We need a carrier that hangs the azimuth reducer under the deck of a turntable and lets the fitter set its gear mesh. Datum: the large gear's axis, with x toward the drive.

The reducer's shaft belongs at (105, 0), adjustable by at least 0.25 mm along x. The reducer has a 40 mm pilot, 3 mm high, and four M5 threads on a 52 mm circle. The deck's underside has a recess 70 mm across and 4.5 mm deep, centred at (105, −1.5), and three M5 threads 42 mm from that centre, at 90°, 180° and 270° to x. A 25 mm pinion hub turns through the middle.

It carries 1.6 kg of motor and reducer, a tooth force of up to 560 N and 8.3 N·m of reaction. It works inside a dry box. One per unit, 40 a year.

Turning the carrier in its recess can do the adjusting, so no slide is needed. The reducer's bore lies 1.5 mm off the sleeve's centre, square to the line between the gears. A turn of 12° either way moves the shaft 1.5 × sin 12° = 0.31 mm in or out.

Three curved slots, 24° long and 5.5 mm wide, allow that turn and clamp it with the deck's M5 screws. A 98 mm flange, 8 mm thick, bears on the deck. A 4 mm boss, 0.04 mm under the recess's size, centres it without touching bottom.

The reducer's screws go in from above with their heads sunk in the boss, so they clear the deck; 6.6 mm of metal stays under them.

It is turned from 6061-T6; the off-centre bore and the slots are then milled.

The model, in build123d:

```python
"""Eccentric sleeve. Turned in the deck, it moves the pinion into mesh.

The origin is the sleeve's centre, at (105, -1.5) from the large gear's axis, with x toward the drive.
z = 0 is the lower face, which takes the reducer; the boss points up.
"""

import math
from build123d import *

def polar(radius, angle):
    return radius * math.cos(math.radians(angle)), radius * math.sin(math.radians(angle))


def circle(diameter, count, start=0):
    return [polar(diameter / 2, start + 360 * k / count) for k in range(count)]


def about(centre, points):
    return [(centre[0] + x, centre[1] + y) for x, y in points]


CLEAR = {2: 2.4, 3: 3.4, 4: 4.5, 5: 5.5, 6: 6.6, 8: 9}
COUNTERBORE = {4: (8, 4.4), 5: (9.5, 5.4), 6: (11, 6.4)}
lead_in = 0.5
fit = 0.04  # comes off every spigot and slip-fitted shaft
reducer_pilot = 40
reducer_screws = circle(52, 4, 45)
sleeve_d, sleeve_t, sleeve_boss_d, sleeve_boss_h, sleeve_throw = 98, 8, 70, 4, 1.5  # its slots give 0.3 each way
sleeve_slot_r, sleeve_slot_span, sleeve_slot_angles = 42, 24, (90, 180, 270)
DOWN = (Align.CENTER, Align.CENTER, Align.MAX)


def on_top(points, z):
    return [Pos(x, y, z) for x, y in points]


def on_bottom(points, z):
    return [Pos(x, y, z) * Rot(180, 0, 0) for x, y in points]


def drill(places, d, depth):
    with Locations(*places):
        Cylinder(d / 2, depth, align=DOWN, mode=Mode.SUBTRACT)


def counterbore(places, m, depth, sink=None):
    drill(places, CLEAR[m], depth)
    drill(places, COUNTERBORE[m][0], sink or COUNTERBORE[m][1])


def seat(places, d, depth):
    """A bore that fits, with its lead-in."""
    drill(places, d, depth)
    with Locations(*places):
        Cone(d / 2, d / 2 + lead_in, lead_in, align=DOWN, mode=Mode.SUBTRACT)


def profile(steps, inside=False):
    """(radius, z) along a turned face given as (diameter, from, to), every outer corner chamfered."""
    way, points = -1 if inside else 1, []
    for k, (d, z0, z1) in enumerate(steps):
        drops = [way * (d - steps[j][0]) / 2 if 0 <= j < len(steps) else 2 * lead_in for j in (k - 1, k + 1)]
        a, b = [min(lead_in, drop / 2, (z1 - z0) / 3) if drop > 0 else 0 for drop in drops]
        points += [(d / 2 - way * a, z0), (d / 2, z0 + a)] if a else [(d / 2, z0)]
        points += [(d / 2, z1 - b), (d / 2 - way * b, z1)] if b else [(d / 2, z1)]
    return points


def half_section(outside, inside=None):
    back = profile(inside, True)[::-1] if inside else [(0, outside[-1][2]), (0, outside[0][1])]
    with BuildSketch(Plane.XZ) as section:
        Polygon(*profile(outside), *back, align=None)
    return section.sketch


def arc_slots(radii, angles, span, width):
    with BuildSketch() as slots:
        for radius in radii:
            for angle in angles:
                SlotArc(Edge.make_circle(radius, start_angle=angle - span / 2, end_angle=angle + span / 2), width)
    return slots.sketch


sleeve_outside = [(sleeve_d, 0, sleeve_t), (sleeve_boss_d - fit, sleeve_t, sleeve_t + sleeve_boss_h)]
sleeve_bore_at = (0, sleeve_throw)


def sleeve_slots():
    return arc_slots([sleeve_slot_r], sleeve_slot_angles, sleeve_slot_span, CLEAR[5])


height = sleeve_t + sleeve_boss_h
with BuildPart() as part:
    revolve(half_section(sleeve_outside), Axis.Z)
    seat(on_bottom([sleeve_bore_at], 0), reducer_pilot, height)
    counterbore(on_top(about(sleeve_bore_at, reducer_screws), height), 5, height)
    extrude(sleeve_slots(), sleeve_t, dir=(0, 0, 1), mode=Mode.SUBTRACT)

result = part.part
```
